Inside a drone's left wing, one part must pass the load of a motor boom into two spars. Datum: x from the aircraft's middle, y from the leading edge, z from the flat underside.

The spars, 10 mm at y 45 and 6 mm at y 102, rise 1° outward; at x 225 their centres are at z 11.9 and 9.9. The 6 mm one ends at x 260. An M3 screw from below locks the other at x 257.

The boom, 10 mm across, runs along y at x 240.1, z −5.8. Caps 9 mm wide hold it from below at y 24 and 108, each by two M3 screws 21 mm apart. One full rotor pushes the rear cap's place up with 36 N and pulls the front one down with 27 N.

The next wing panel is bonded on at x 264, located by a 2 mm pin at y 127, z 6.1. Leads pass from y 56 to 94. The skin is 0.85 mm. Forty a year.

The loads should go from boom to spar without passing the 0.85 mm skin. So two feet come out under the wing, each joined to a thick sleeve on its spar, 14.5 and 10.5 mm across, bored 10.3 and 6.3 mm.

Each foot ends in a flat at the boom's axis, with a half-round seat of 10.1 mm. Holes of 4 mm take heat-set M3 inserts; the 27 N pull is about 14 N per screw. Another insert locks the main spar.

A 2 mm rib joins both feet, fills the wing's section with 0.15 mm for glue, and gives the next panel's webs and spar sleeve a face to bond to; that panel's skin lies outside the rib, and butts on this panel's skin and the feet. It has a window for the leads and a boss for the pin.

ASA, printed lying on that rib: the spar bores stand upright, and the feet's up and down loads run along the layers.

The model, in CadQuery:

```python
"""Left saddle."""

import math
import cadquery as cq

SKIN = 0.85  # of the wing, two beads
GLUE = 0.15  # bond line
SLIDE = 0.3  # on the diameter of a printed bore that a tube slides into
FLOOR = 0.3  # a layer to spare at the end of a blind printed bore
TUBE_D = 10
INSERT_D, INSERT_L = 4, 4  # M3 heat-set insert
ROTOR_X = 240
BOOM_Z = 41
MICRO_W = 12.2
WING_Z = 51
DROOP = 1
CHORD, THICK, EDGE_T = 168, 23, 1
CLARK_X = (0, 0.4, 1.25, 2.5, 5, 7.5, 10, 15, 20, 30, 40, 50, 60, 70, 80, 90, 95, 100)  # Clark Y, per cent of the chord
CLARK_UP = (3.5, 4.55, 5.45, 6.5, 7.9, 8.85, 9.6, 10.69, 11.36, 11.7, 11.4, 10.52, 9.15, 7.35, 5.22, 2.8, 1.45, 0)
CLARK_LOW = (3.5, 2.6, 1.95, 1.45, 0.9, 0.57, 0.35, 0.09, 0)
BOOM_SEAM = 264
AILERON_SEAM = 378
MAIN_SPAR = (45, 8, TUBE_D, 372)  # y, z in the middle, diameter, half length
REAR_SPAR = (102, 6, 6, 260)
CABLE_BAY = (56, 94)
HINGE_Y = 127
HINGE_Z = MICRO_W / 2
HINGE_D = 2
SEAM_PIN_L = 16
SADDLE_X, SADDLE_RIB = 225, 2
CLAMP_Y = (24, 108)
CLAMP_W = 9
CLAMP_PITCH = 21
CLAMP_BORE = TUBE_D + 0.1
CLAMP_X = ROTOR_X * math.cos(math.radians(DROOP)) + (WING_Z - BOOM_Z) * math.sin(math.radians(DROOP))
CLAMP_Z = ROTOR_X * math.sin(math.radians(DROOP)) - (WING_Z - BOOM_Z) * math.cos(math.radians(DROOP))
LOCK_X = 257  # screw that locks a wing half to the main spar


def block(xs, ys, zs):
    """A box between limits."""
    size = [b - a for a, b in (xs, ys, zs)]
    return cq.Workplane("XY").box(*size, centered=False).translate((xs[0], ys[0], zs[0]))


def span(middle, size):
    return middle - size / 2, middle + size / 2


def spline(points):
    """A curve through the points, and its parameter at each of them."""
    params = [0.0]
    for a, b in zip(points, points[1:]):
        params.append(params[-1] + (b - a).Length)
    return cq.Edge.makeSpline(points, parameters=params), params


def inset(points, wall):
    """The points of an anticlockwise curve, moved inward."""
    curve, params = spline(points)
    return [p + cq.Vector(0, 0, 1).cross(curve.tangentAt(u, mode="parameter")) * wall for p, u in zip(points, params)]


def wing_section(x, wall):
    """The room inside a Clark Y on its flat underside. Its upper and lower curve meet at the nose."""
    k = (THICK - EDGE_T / 3) / max(CLARK_UP)
    upper = [cq.Vector(CHORD * s / 100, k * h + EDGE_T * s / 100, 0) for s, h in zip(CLARK_X, CLARK_UP)]
    lower = [cq.Vector(CHORD * s / 100, k * h, 0) for s, h in zip(CLARK_X[1:], CLARK_LOW[1:])]
    points = [p for p in inset(upper[::-1] + lower, wall) if p.x < CHORD / 2 or p.y > wall + 0.6]
    points[-1] = cq.Vector(points[-1].x, wall, 0)
    points = [cq.Vector(x, p.x, p.y) for p in points]
    heel = cq.Vector(x, points[0].y, wall)
    curve, params = spline(points)
    nose = params[min(range(len(points)), key=lambda i: points[i].y)]
    return cq.Wire.assembleEdges(
        [
            curve.trim(params[0], nose),
            curve.trim(nose, params[-1]),
            cq.Edge.makeLine(points[-1], heel),
            cq.Edge.makeLine(heel, points[0]),
        ]
    )


def wing_run(start, end, wall):
    """A length of the room inside the wing."""
    return cq.Workplane(obj=cq.Solid.makeLoft([wing_section(x, wall) for x in (start, end)], True))


def along_spar(spar, more, end=AILERON_SEAM + 10):
    """A cylinder round a spar that runs level through the drooping wing."""
    y, z, d, _ = spar
    way = (math.cos(math.radians(DROOP)), 0, math.sin(math.radians(DROOP)))
    plane = cq.Plane(origin=(0, y, z), xDir=(0, 1, 0), normal=way)
    return cq.Workplane(plane).circle((d + more) / 2).extrude(end)


SADDLE_FEET = [(CLAMP_Y[0] - CLAMP_W / 2, MAIN_SPAR[0] + 4.5), (REAR_SPAR[0] - 4.5, CLAMP_Y[1] + CLAMP_W / 2)]


def saddle():
    """Lies inside the boom panel on both spars; its two feet come out underneath and carry the boom."""
    part = cq.Workplane("XY")
    for foot, spar in zip(SADDLE_FEET, (MAIN_SPAR, REAR_SPAR)):
        y, z = spar[:2]
        part = (
            part.add(block((SADDLE_X, BOOM_SEAM), foot, (0, 4.5)))
            .add(block((SADDLE_X, BOOM_SEAM), span(y, 7), (0, z + 3)))
            .add(along_spar(spar, 4.5))
        )
    part = part.combine()
    part = part.intersect(wing_run(SADDLE_X, BOOM_SEAM, SKIN + GLUE))
    part = part.union(wing_run(BOOM_SEAM - SADDLE_RIB, BOOM_SEAM, SKIN + GLUE))
    for foot in SADDLE_FEET:
        part = part.union(block((SADDLE_X, BOOM_SEAM), foot, (0, 3)))

    # each clamp's bore is printed lying: its crown is a blunt gable
    r = CLAMP_BORE / 2
    side, top = r * math.sqrt(0.5), r + 1.6
    flat = 2 * side - top
    for y in CLAMP_Y:
        clamp = (
            cq.Workplane("XZ", origin=(0, y, 0))
            .polyline(
                [
                    (SADDLE_X, 1),
                    (SADDLE_X, CLAMP_Z),
                    (2 * CLAMP_X - SADDLE_X, CLAMP_Z),
                    (BOOM_SEAM, -1),
                    (BOOM_SEAM, 1),
                ]
            )
            .close()
            .extrude(CLAMP_W / 2, both=True)
        )
        middle = cq.Workplane("XZ", origin=(CLAMP_X, y, CLAMP_Z))
        tube = middle.circle(r).extrude(CLAMP_W, both=True)
        gable = (
            middle.polyline([(-side, -side), (-top, -flat), (-top, flat), (-side, side)])
            .close()
            .extrude(CLAMP_W, both=True)
        )
        inserts = (
            cq.Workplane("XY", origin=(CLAMP_X, y, CLAMP_Z))
            .pushPoints([(-CLAMP_PITCH / 2, 0), (CLAMP_PITCH / 2, 0)])
            .circle(INSERT_D / 2)
            .extrude(INSERT_L + 2.5)
        )
        part = part.union(clamp).cut(tube).cut(gable).cut(inserts)

    for spar in (MAIN_SPAR, REAR_SPAR):  # the rear one is blind, and ends 1.7 mm short of the rib
        part = part.cut(along_spar(spar, SLIDE, spar[3] + FLOOR))

    # The way for the leads through the rib
    window = (
        cq.Workplane("YZ", origin=(BOOM_SEAM - SADDLE_RIB - 1, sum(CABLE_BAY) / 2, 9.5))
        .slot2D(CABLE_BAY[1] - CABLE_BAY[0], 13)
        .extrude(SADDLE_RIB + 2)
    )
    part = part.cut(window)

    # Half of a seam pin's hole, with a lead-in chamfer at its mouth
    boss_l = SEAM_PIN_L / 2 + 1.5
    boss = (
        cq.Workplane("YZ", origin=(BOOM_SEAM - boss_l, HINGE_Y, HINGE_Z))
        .circle((HINGE_D + 3.5) / 2)
        .extrude(boss_l)
    )
    pin_r, pin_l, lead = (HINGE_D + GLUE) / 2, SEAM_PIN_L / 2 + FLOOR, 0.2
    pin_seat = (
        cq.Workplane("XY", origin=(BOOM_SEAM, HINGE_Y, HINGE_Z))
        .polyline([(0, 0), (0, pin_r + lead), (-lead, pin_r), (-pin_l, pin_r), (-pin_l, 0)])
        .close()
        .revolve(360, (0, 0), (1, 0))
    )
    part = part.union(boss).cut(pin_seat)

    lock = cq.Workplane("XY", origin=(LOCK_X, MAIN_SPAR[0], 0)).circle(INSERT_D / 2).extrude(10)
    return part.cut(lock)


result = saddle()
```
